Background: on each side of a training chair's moving leg unit, the space between its centre cover and the fixed side cover is open from above. A deck has to close it and hold the centre cover's side.

Requirements (x from the unit's middle, y from the front fixing, z from the frame's top face):
- Rests on a 30 mm frame tube centred at x = 155; M5 screws at y = 0 and 468.
- The centre cover's side wall lies against a face at x = 60. Its M5 screws come from outside at z = 90, y = 75 and 393, with no access behind.
- Room in y: -30 to 501.
- The fixed cover's rim is at x = 214; keep 25 mm free for fingers.
- Carries no machine load, but hands touch it. The workshop's deburring drum takes up to 300 mm.
- The other side is a mirror image. 400 a year in all.

One bend gives both surfaces: a floor on the frame tube and an upright wall for the centre cover. With no machine load on it, 1.5 mm aluminium sheet is stiff enough and keeps the moving unit light.

The floor runs out to x = 189, which leaves the 25 mm. The wall's outer face is at x = 60 and it is 102 mm high, so there is metal above the screws at 90 mm. The deck is 522 mm long and keeps 3 mm free in front and 6 mm behind.

The floor has two 5.5 mm clearance holes. The wall has two 7 mm holes for blind rivet nuts, since nobody can hold a nut behind it.

All four holes lie evenly about the middle of the length. Turned end for end, the same piece fits the other side, so one blank and one bending set-up cover all 400. It is too long for the drum, so its cut edges get a 0.3 mm break by brush.

The floor's two outer corners have a 5 mm radius, cut in the blank. A finger in the 25 mm gap can meet them, and the 0.3 mm edge break alone would leave them pointed. With both alike, the deck still fits either side.

The model, in build123d:

```python
"""Deck. x = 0 is the unit's middle and z = 0 the frame's top face; y = 0 is the middle of the deck's length, 234 behind the front fixing.

The DECK sizes below count y from 95 ahead of the front fixing, and DECK_Z and DECK_WALL_SCREWS_Z count from 285 under the frame's top face.
"""

import math
from build123d import *

LIGHT_TUBE = (30, 30, 1.6)
EDGE_BREAK = 0.3  # on cut edges that a hand meets, where the piece is too long for the tumbler
CLEAR = {3: 3.4, 4: 4.5, 5: 5.5, 6: 6.6, 8: 9, 10: 11, 12: 13}  # clearance holes
RIVET_HOLE = 7  # for M5 rivet nuts
FINGER_X = 189  # what passes the covers' rims is no wider, which leaves 25 for a finger, or runs closer than 8
CARRIER_X = 170
DECK_Z, DECK_Y, DECK_X, DECK_WALL, DECK_T = 285, (68, 590), (60, FINGER_X), 102, 1.5
DECK_CORNER = 5  # radius of the floor's outer corners, which a finger can meet
DECK_SCREWS_Y, DECK_WALL_SCREWS_Y, DECK_WALL_SCREWS_Z = (95, 563), (170, 488), 375
HIGH = (Align.CENTER, Align.CENTER, Align.MAX)
X, Y, Z = Vector(1, 0, 0), Vector(0, 1, 0), Vector(0, 0, 1)


def at(origin, z=Z, x=None):
    """A place with its z along z."""
    return Location(Plane(origin=Vector(origin), z_dir=z, x_dir=x or (Y if abs(Vector(z).normalized().X) > 0.99 else X)))


def around(circles, inset=0):
    """The face inside a string laid anticlockwise round circles (a, b, radius); a negative radius is a hollow."""
    rings = [(Vector(a, b), r - inset) for a, b, r in circles]
    runs = []
    for (c0, r0), (c1, r1) in zip(rings, rings[1:] + rings[:1]):
        way, lean = (c1 - c0).normalized(), (r0 - r1) / (c1 - c0).length
        out = way * lean + Vector(way.Y, -way.X) * math.sqrt(1 - lean**2)
        runs.append((c0 + out * r0, c1 + out * r1))
    edges = []
    for (a, b), (c, _) in zip(runs, runs[1:] + runs[:1]):
        edges.append(Edge.make_line(a, b))
        if (c - b).length > 1e-6:
            edges.append(Edge.make_tangent_arc(b, b - a, c))
    return Face(Wire(edges))


def outline(corners, inset=0):
    """The face inside a polygon with rounded corners."""
    if sum(p[0] * q[1] - p[1] * q[0] for p, q in zip(corners, corners[1:] + corners[:1])) < 0:
        corners = corners[::-1]
    points, circles = [Vector(*c[:2]) for c in corners], []
    for k, p in enumerate(points):
        a, b = (points[k - 1] - p).normalized(), (points[(k + 1) % len(points)] - p).normalized()
        r = corners[k][2] if len(corners[k]) > 2 else 0
        centre = p + (a + b).normalized() * (r / math.sin(math.radians(a.get_angle(b)) / 2))
        circles.append((centre.X, centre.Y, math.copysign(r, b.cross(a).Z)))
    return around(circles, inset)


def folded(line, thickness, radius):
    """The section of a sheet that is bent along the given middle line, with that inner radius."""
    points, flanks = [Vector(*p) for p in line], {1: [], -1: []}
    for k, p in enumerate(points):
        a = (p - points[k - 1] if k else points[1] - p).normalized()
        b = (points[k + 1] - p).normalized() if k + 1 < len(points) else a
        mitre, turn = Vector(-a.Y - b.Y, a.X + b.X) / (1 + a.dot(b)), a.cross(b).Z
        for hand, flank in flanks.items():
            q = p + mitre * (hand * thickness / 2)
            flank.append((q.X, q.Y, 0 if abs(turn) < 1e-9 else radius + thickness * (turn * hand < 0)))
    return outline(flanks[-1] + flanks[1][::-1])


def bore(d, places, depth):
    """Holes that go depth deep against the z of each place."""
    with Locations(*places):
        Cylinder(d / 2, depth, align=HIGH, mode=Mode.SUBTRACT)


def pierce(d, points):
    """Holes along z, right through."""
    with Locations(*points):
        Cylinder(d / 2, 2000, mode=Mode.SUBTRACT)


def deck_blank():
    t, (inner, outer), middle = DECK_T, DECK_X, sum(DECK_Y) / 2
    with BuildPart() as deck:
        extrude(Plane.XZ * folded([(outer, t / 2), (inner - t / 2, t / 2), (inner - t / 2, DECK_WALL)], t, t), DECK_Y[1] - middle, both=True)
        pierce(CLEAR[5], [(CARRIER_X - LIGHT_TUBE[0] / 2, y - middle) for y in DECK_SCREWS_Y])
        bore(RIVET_HOLE, [at((inner, y - middle, DECK_WALL_SCREWS_Z - DECK_Z), X) for y in DECK_WALL_SCREWS_Y], t)
        fillet(deck.edges().filter_by(Axis.Z).group_by(Axis.X)[-1], DECK_CORNER)
    return deck.part


blank = deck_blank()
thickness = DECK_T

normals = {}
with BuildPart() as sheet:
    add(blank)
    for face in sheet.faces():
        for edge in face.edges().filter_by(lambda edge: edge.length > thickness + 0.01 and not (edge.is_closed and edge.radius < 3)):
            normals.setdefault(edge, []).append(face.normal_at(edge @ 0.5))
    chamfer([edge for edge, pair in normals.items() if abs(pair[0].dot(pair[-1])) < 0.1], EDGE_BREAK)

result = sheet.part
```
